Holds an upright fan motor down in its socket, beneath a spinning impeller. One per robot, 200,000 robots a year.

Datum: the motor's axis, and the plane of the two screw posts.

- Motor: a can 20.1 mm across with flats 15.1 mm apart. Its top face is 12 mm above the plane, with a bearing boss 6.1 mm across and 1.6 mm high, and a 2 mm shaft.
- Posts: 15 mm from the axis, one beyond each flat, cored for 2.2 mm tapping screws.
- The socket already stops the motor from turning.
- The impeller is hollow underneath: a dome of 16.4 mm inside radius, centred 1.4 mm above the plane. Outside the dome its disc is 6.8 mm above the plane. Nothing may touch it at 9,000 rpm.
- Upward pull from the fan: about 0.5 N, besides knocks in carrying.

What settles this part is the room under the impeller. At the strap's top corners, 10.3 mm from the axis, the dome is 14.2 mm above the plane and the motor's face 12 mm, so only 2.2 mm is left for material and clearance. I make the roof 1.2 mm thick, which leaves about 0.7 mm to the spinning dome at the nearest point.

The pull is only half a newton, so ABS is ample and a narrow bridge 10 mm wide will do. It straddles the flats with 1.3 mm walls and has a 6.3 mm hole for the bearing boss. Two feet, 1.6 mm thick, take the screws on the posts. They lie low, so the screw heads stay well under the disc.

It is injection-moulded. The arch is open at both ends and tapers upward, so a plain core fills it and the tool needs no slides.

CAD program (build123d, mm):

```python
"""Motor strap. The motor's axis is the z axis; the plane of the screw posts lies at z = 24."""

import math
from functools import cache
from build123d import *

DRAFT = 1
FINE = 0.6  # draft of ribs, bosses and bores
PLAY = 0.2  # running fit in a moulded bore
SMALL_CLEAR = 2.4
MOTOR_FLATS = 15.1
MOTOR_BOSS = 6.1
FAN_MOTOR_Z = 36
STRAP_W, STRAP_Z, STRAP_EAR, STRAP_SCREWS = 10, 24, 1.6, ((0, -15), (0, 15))  # holds the fan motor down


def rects(places, w, h, r=0, turn=0):
    with BuildSketch() as s:
        with Locations(*places):
            RectangleRounded(w, h, r, rotation=turn) if r else Rectangle(w, h, rotation=turn)
    return s.sketch


def drafted(sketch, z0, z1, draft=DRAFT):
    """A prism that has the sketch's outline at z0 and narrows toward z1."""
    prisms = [Solid.extrude(f.translate((0, 0, z0)), (0, 0, z1 - z0)) for f in sketch.faces()]
    base = Plane((0, 0, z0), z_dir=(0, 0, z1 - z0))
    return [p.draft(p.faces().group_by(Axis.Z)[1], base, draft) if draft else p for p in prisms]


def pad(sketch, z0, z1, draft=DRAFT, mode=Mode.ADD):
    add(drafted(sketch, z0, z1, draft), mode=mode)


def boss(places, d, z0, z1, draft=FINE, mode=Mode.ADD, flare=0):
    """Round posts, d across at z0, that narrow toward z1; flare is a 45 degree chamfer at z0."""
    r, tip = d / 2, d / 2 - abs(z1 - z0) * math.tan(math.radians(draft))
    foot = [(r + flare, z0), (r, z0 + math.copysign(flare, z1 - z0))] if flare else [(r, z0)]
    section = Face(Wire.make_polygon([(x, 0, z) for x, z in ((0, z0), *foot, (tip, z1), (0, z1))]))
    add([Solid.revolve(section, 360, Axis.Z).translate((*p, 0)) for p in places], mode=mode)


def bore(places, d, z0, z1, draft=0, lead_in=0):
    """Cored holes, d across at the mouth z0."""
    boss(places, d, z0, z1, draft, Mode.SUBTRACT, lead_in)


ORIGIN = [(0, 0)]


def strap_arch():
    return drafted(rects(ORIGIN, STRAP_W + 2, MOTOR_FLATS + 0.7), STRAP_Z, FAN_MOTOR_Z, FINE)


@cache
def make_motor_strap():
    top = FAN_MOTOR_Z + 1.2
    with BuildPart() as strap:
        pad(rects(ORIGIN, STRAP_W, MOTOR_FLATS + 3.3), STRAP_Z, top, FINE)
        pad(rects(ORIGIN, 7, math.dist(*STRAP_SCREWS) + 6.4, 3.1), STRAP_Z, STRAP_Z + STRAP_EAR, 0)
        add(strap_arch(), mode=Mode.SUBTRACT)
        bore(ORIGIN, MOTOR_BOSS + PLAY, FAN_MOTOR_Z, top, lead_in=0.3)
        bore(STRAP_SCREWS, SMALL_CLEAR, STRAP_Z + STRAP_EAR, STRAP_Z)
    return strap.part


result = make_motor_strap()
```
